- Output-side cover of a small robot servo, 1.27 N m at stall. It closes the gear train and holds the upper output bearing.
- Datum: output axis; x to the tail.
- Middle case: joint at z = 3.5, outline x −10 to 30, y ±10, corners 3, but 0.35 smaller all round at the joint, from its draft. Tongues 1 mm high stand 1.22 inside the full outline. Screws of 1.6 mm come up at (−7, ±7) and (23.5, ±7.4).
- Bearing 6 × 12 × 3, underside at z = 15.4: 220 N sideways at most, some outward thrust.
- Gear pins: 2 mm at x = 9.625, top z = 18.3; 1.5 mm at x = 18.625, top z = 13.4. Gears end at z = 15.2 and 11.3. A wheel of radius 7.4 turns about the second pin up to z = 8.5, one of 7.5 about the first up to z = 11.2, and the output wheel, 7.6, about the output axis up to z = 15.1.
- Attached parts: flat seat at z = 18, 2 mm screws at (27, ±7), pegs 2.5 × 1.4 at (18, ±7). Forks slide over the case.
- The horn turns above z = 19.4; its neck, 7.4 across, reaches the bearing.
- 51,000 a year.

This cover is also a bearing housing, so it needs stiffness and accurate bores at 51,000 a year. Moulded PA6-GF30 gives both, with a 1.2 mm wall that drops over the middle case's tongues.

The bearing sits in a 14.4 mm hub. Sideways, 220 N on 12 × 3 mm is about 6 MPa. A lip with an 8.8 mm opening takes outward thrust on the outer ring. It leaves 0.15 mm of end play, so tightening the case never clamps the bearing.

The long pin ends above the 18 mm face, so a small dome covers it. Each pin's boss stops 0.2 mm above its gear, which keeps the gear in place but free. The rear screw bosses begin only at z = 8.8, because the second pin's wheel sweeps beneath them.

Outside, the face has pilot holes for the mounting screws and 2.45 mm holes that grip the pegs, which take the shear. A 0.5 mm chamfer leads forks on.

CAD program (build123d, mm):

```python
"""Gear cover."""

import math
from build123d import *

CASE_W, CASE_TAIL, CASE_R, CASE_Z, CASE_WALL = 10, 30, 3, 18, 1.2  # half width, tail, corner, half height, wall
CASE = [(-CASE_W, -CASE_W, CASE_R), (CASE_TAIL, -CASE_W, CASE_R), (CASE_TAIL, CASE_W, CASE_R), (-CASE_W, CASE_W, CASE_R)]
MOUNT_X = 27
MOUNT_Y = 7
MOUNTS = [(MOUNT_X, -MOUNT_Y), (MOUNT_X, MOUNT_Y)]
NOSE_SCREWS = [(-7, -7), (-7, 7)]
TAIL_SCREWS = [(23.5, -7.4), (23.5, 7.4)]
STAGES = [(0.25, 13, 59), (0.3, 12, 48), (0.3, 11, 49), (0.35, 13, 42)]  # module, pinion, wheel: 261 to 1
PIN_X = STAGES[3][0] * (STAGES[3][1] + STAGES[3][2]) / 2
MOTOR_X = PIN_X + STAGES[0][0] * (STAGES[0][1] + STAGES[0][2]) / 2
GEAR_Z = [(3.9, 5.1, 8.9), (6.9, 8.5, 11.3), (9, 11.2, 15.2)]  # foot, wheel's top, pinion's top
GEAR_FLOAT = 0.2
PINS = [(PIN_X, 2, 2.3, 16), (MOTOR_X, 1.5, 5.4, 8)]
PIN_PLAY = 0.02
RING_PRESS = 0.03  # it only centres the top bearing, which takes outward thrust against the cover's lip
DECK_Z = 3.5
TOP_BEARING = (6, 12, 3)
TOP_BEARING_Z = 15.4
HUB_D, HUB_Z, LIP_D = 14.4, 19.2, 8.8
END_FLOAT = 0.15  # between the top bearing and the cover's lip, so that the case screws never clamp the bearings
LIP = HUB_Z - TOP_BEARING_Z - TOP_BEARING[2] - END_FLOAT
LEAD_IN = 0.5
PEGS = [(18, -7), (18, 7)]
PEG_D = 2.5
PEG_L = 1.4
PEG_PRESS = 0.05
PILOT = 1.6
CHAMFER = 0.3  # lead-in of a seat
DRAFT = 0.6
Z = Vector(0, 0, 1)


def oblong(x0, x1, y0, y1, r=0):
    return [(x0, y0, r), (x1, y0, r), (x1, y1, r), (x0, y1, r)]


def outline(points, inset=0.0):
    """A closed wire through corners (x, y) or (x, y, radius), moved inward by inset."""
    spots = [Vector(p[0], p[1]) for p in points]
    sense = math.copysign(1, sum(a.cross(b).Z for a, b in zip(spots, spots[1:] + spots[:1])))
    corners = []
    for k, p in enumerate(points):
        a, b = (spots[k] - spots[k - 1]).normalized(), (spots[(k + 1) % len(spots)] - spots[k]).normalized()
        turn = math.atan2(a.cross(b).Z, a.dot(b))
        left = Z.cross(a + b).normalized()
        at = spots[k] + left * (sense * inset / math.cos(turn / 2))
        r = max(p[2] - inset * sense * math.copysign(1, turn), 0.2) if len(p) > 2 and p[2] else 0
        run, sag = r * abs(math.tan(turn / 2)), math.copysign(r / math.cos(turn / 2) - r, turn)
        corners.append((at - a * run, at + left * sag, at + b * run))
    edges = []
    for (start, middle, end), following in zip(corners, corners[1:] + corners[:1]):
        if (end - start).length > 1e-6:
            edges.append(Edge.make_three_point_arc(start, middle, end))
        if (following[0] - end).length > 1e-6:
            edges.append(Edge.make_line(end, following[0]))
    return Wire(edges)


def prism(points, start, end, plane=Plane.XY, inset=0.0, draft=0.0):
    """The outline swept along the plane's normal; with draft it narrows toward its end."""
    foot = plane.offset(start) * outline(points, inset)
    if not draft:
        return Solid.extrude(Face(foot), plane.z_dir * (end - start))
    return Solid.make_loft([foot, plane.offset(end) * outline(points, inset + abs(end - start) * math.tan(math.radians(draft)))], ruled=True)


def rod(at, d, start, end, plane=Plane.XY, draft=0.0):
    """A pin of diameter d at its start, along the plane's normal; with draft it narrows toward its end."""
    foot, length = Plane(plane.from_local_coords((*at, start)), z_dir=plane.z_dir * math.copysign(1, end - start)), abs(end - start)
    return Solid.make_cone(d / 2, d / 2 - length * math.tan(math.radians(draft)), length, foot) if draft else Solid.make_cylinder(d / 2, length, foot)


def one(shape):
    """The single solid that a boolean leaves."""
    return max(shape.solids(), key=lambda s: s.volume)


def cut(*shapes):
    add(list(shapes), mode=Mode.SUBTRACT)


def case_form(start, end, t=0.0):
    """A cover of the case, open at start and drafted from there; its outer edge leads a fork on."""
    form = prism(CASE, start, end - math.copysign(t, end - start), inset=t, draft=DRAFT)
    return form if t > LEAD_IN else form.chamfer(LEAD_IN - t / 2, None, form.faces().sort_by(Axis.Z)[-1 if end > start else 0].edges())


def lead_in(at, d, face, way):
    """The chamfer at the mouth of a bore that runs up (1) or down (-1) from face."""
    return rod(at, d + 2 * CHAMFER, face, face + way * 1.1 * CHAMFER, draft=45)


def peg_holes(way):
    return [rod(at, PEG_D - PEG_PRESS, way * CASE_Z, way * (CASE_Z - PEG_L - 0.2)) for at in PEGS]


roof, inside = CASE_Z - CASE_WALL, case_form(DECK_Z, CASE_Z, CASE_WALL / 2)
shelf = GEAR_Z[1][1] + 0.3
with BuildPart() as cover:
    add(case_form(DECK_Z, CASE_Z))
    cut(case_form(DECK_Z, CASE_Z, CASE_WALL))
    add([one(rod(at, 3.8, DECK_Z, CASE_Z, draft=-DRAFT) & inside) for at in NOSE_SCREWS])
    add([one(prism(oblong(TAIL_SCREWS[0][0] - 1.7, CASE_TAIL + 1, s * (MOUNT_Y - 1.8), s * 12, 1.5), shelf, CASE_Z, draft=-DRAFT) & inside) for s in (-1, 1)])
    add([rod((0, 0), HUB_D, TOP_BEARING_Z, CASE_Z), rod((0, 0), HUB_D, CASE_Z, HUB_Z, draft=3), rod((PIN_X, 0), 5.4, CASE_Z, HUB_Z, draft=3)])
    add([one(rod(at, PEG_D + 1.8, CASE_Z - PEG_L - 1.1, CASE_Z) & inside) for at in PEGS])
    add([rod((PIN_X, 0), 5.4, GEAR_Z[2][2] + GEAR_FLOAT, roof), rod((MOTOR_X, 0), 3.4, GEAR_Z[1][2] + GEAR_FLOAT, roof, draft=-DRAFT)])
    cut(rod((0, 0), TOP_BEARING[1] - RING_PRESS, 10, HUB_Z - LIP), rod((0, 0), LIP_D, 10, HUB_Z))
    cut(*[rod((x, 0), d + PIN_PLAY, 10, foot + length + GEAR_FLOAT) for x, d, foot, length in PINS])
    cut(lead_in((0, 0), TOP_BEARING[1] - 2 * RING_PRESS, TOP_BEARING_Z, 1), *[lead_in((x, 0), d, GEAR_Z[k][2] + GEAR_FLOAT, 1) for (x, d, *_), k in zip(PINS, (2, 1))])
    cut(*[rod(at, 1.35, shelf, 15.5, draft=DRAFT) for at in NOSE_SCREWS + TAIL_SCREWS], *[rod(at, 1.9, DECK_Z, shelf, draft=DRAFT) for at in NOSE_SCREWS])
    cut(*[rod(at, PILOT + 0.05, CASE_Z, CASE_Z - 7.6, draft=DRAFT) for at in MOUNTS], *peg_holes(1))

result = cover.part
```
